The floor of a wall-hung outdoor air conditioner carries its compressor. The finished case is lowered over it. Positions in mm: x from the casing's centre, depth from the casing's rear, height from the underside.
- Compressor: 15 kg, or 320 N in a jerky lift, on three M8 studs at x 154, 22 and 154, depths 64, 140 and 216.
- Two stiffening rails, 36 wide and 333 long, run front to back at x -26 and 202.
- Side walls: 567.6 apart inside, 345 deep, with M5 screws at height 14, depths 176 and 304.
- Rear panel: 1.2 thick, with M5 screws at x ±120, height 14. Its side flanges reach forward to depth 24, just inside the side walls, from height 4 up.
- Drain socket, 26.4 across, upright through the floor at x -255, depth 125, welded in.
- Wet, -5 to 45 °C.
- Yearly need: 400.

The compressor's weight has to reach the case through this floor, so I use 2 mm DC01. It is (2 / 1.2)³ = 4.6 times as stiff as 1.2 mm sheet, which matters because the studs stand 30 mm away from the rails. It is laser-cut and bent.

Flanges 24 mm high rise on all four edges. Those at the sides and rear hold six pressed-in M5 nuts, which share the 320 N, on average 53 N each.

The pan is 566.4 mm wide. That leaves 0.6 mm a side for powder and for the scatter of the folds when the case comes down over it.

The side flanges start at depth 30, so the rear panel's flanges pass with 6 mm to spare. The floor itself is 2 mm thick and stays under them.

The drain hole is 26.5 mm, a close fit round the socket for welding. Edges are broken 0.2 mm, and the pan is powder-coated once its studs are on.

The part in build123d (millimetres):

```python
"""Base pan. The origin is at the middle of the casing's rear, level with the underside; y points to the rear, so a depth of 176 is y = -176."""

from build123d import *

REAR = (0, 1, 0)
ABOVE = (0, 0, 1)
BOTH = (-1, 1)
WIDTH = 570
SHEET = 1.2
HALF = WIDTH / 2
INNER = HALF - SHEET
CASE_DEPTH = 345  # depth of the side walls, from the casing's rear
PANEL_PLAY = 0.6  # a side, for 0.16 of powder and the scatter of the folds, where rear panel and base pan go into the welded case
PANEL_HALF = INNER - PANEL_PLAY
FLANGE = 24
FLANGE_HALF = HALF - 5  # the pan's front and rear flanges end 12 short of this
EDGE = 14  # from a panel's edge to its screws
BASE_SCREW_Y = (-176, -304)
CROSS_SCREW_X = (-120, 120)  # rear panel to base pan
BASE_T = 2
BRUSHED = 0.2  # cut edges of sheet and tube that a hand can meet are broken so far before coating
M5_CLINCH = 6.4
SOCKET_PLAY = 0.1
DRAIN_AT = (-255, -105)
TRAP_SHIFT = 20
PORT = (26.4, 34)


def seat(point, way):
    """A place whose z axis points along way."""
    return Location(Plane(origin=point, z_dir=way))


def frame(origin, x_dir, z_dir):
    return Location(Plane(origin, x_dir, z_dir))


DRAIN_PORT = Pos(DRAIN_AT[0], DRAIN_AT[1] - TRAP_SHIFT)
BASE_SCREWS = [seat((s * HALF, y, EDGE), (s, 0, 0)) for s in BOTH for y in BASE_SCREW_Y]
SILL_SCREWS = [seat((x, 0, EDGE), REAR) for x in CROSS_SCREW_X]


def flange(length, leg, t):
    """A square bend of inner radius t along x with its leg up z; leg is a height, or the leg's outline."""
    if not isinstance(leg, list):
        leg = [(-length / 2, 2 * t), (length / 2, 2 * t), (length / 2, leg), (-length / 2, leg)]
    with BuildPart() as bent:
        with BuildSketch(Plane.YZ):
            with Locations((2 * t, 2 * t)):
                Circle(2 * t)
                Circle(t, mode=Mode.SUBTRACT)
            Rectangle(2 * t, 2 * t, align=Align.MIN, mode=Mode.INTERSECT)
            with Locations((2 * t, 0)):
                Rectangle(t, t, align=Align.MIN)
        extrude(amount=length / 2, both=True)
        with BuildSketch(Plane.XZ):
            Polygon(*leg, align=None)
        extrude(amount=t, dir=REAR)
    return bent.part


def folded(outline, t, flanges, edge_break=0):
    """A web on z = 0 with relieved flanges (from, to, leg) that rise from its edges, taken counter-clockwise."""
    with BuildPart() as panel:
        with BuildSketch():
            Polygon(*outline, align=None)
        extrude(amount=t, dir=ABOVE)
        for start, end, leg in flanges:
            run = Vector(end) - Vector(start)
            with Locations(frame(Vector(start) + run / 2, run, ABOVE)):
                Box(run.length + 2 * t, 6 * t, 2 * t, mode=Mode.SUBTRACT)
                add(flange(run.length, leg, t))
        if edge_break:
            chamfer(cut_outline(panel.part), edge_break)
    return panel.part


def cut_outline(panel):
    """The cut edges round both sides of a panel, followed from its web through the bends."""
    faces = panel.faces()
    skin, cut = list(faces.sort_by(SortBy.AREA)[-2:]), []
    for face in skin:
        for edge in face.outer_wire().edges():
            beyond = next(other for other in faces if other != face and edge in other.edges())
            if beyond.normal_at(edge @ 0.5).get_angle(face.normal_at(edge @ 0.5)) > 1:
                cut.append(edge)
            elif beyond not in skin:
                skin.append(beyond)
    return cut


def oblong(x0, y0, x1, y1):
    return [(x0, y0), (x1, y0), (x1, y1), (x0, y1)]


edge_break = BRUSHED

near, far, half = -FLANGE - 6, 12 - CASE_DEPTH, FLANGE_HALF - 12
with BuildPart() as pan:
    add(folded(oblong(-PANEL_HALF, -CASE_DEPTH, PANEL_HALF, -SHEET), BASE_T, [
        ((-half, -CASE_DEPTH), (half, -CASE_DEPTH), FLANGE),
        ((PANEL_HALF, far), (PANEL_HALF, near), FLANGE),
        ((half, -SHEET), (-half, -SHEET), FLANGE),
        ((-PANEL_HALF, near), (-PANEL_HALF, far), FLANGE)], edge_break))
    with Locations(*BASE_SCREWS, *SILL_SCREWS):
        Cylinder(M5_CLINCH / 2, 10, mode=Mode.SUBTRACT)
    with Locations(DRAIN_PORT):
        Cylinder((PORT[0] + SOCKET_PLAY) / 2, 10, mode=Mode.SUBTRACT)

result = pan.part
```
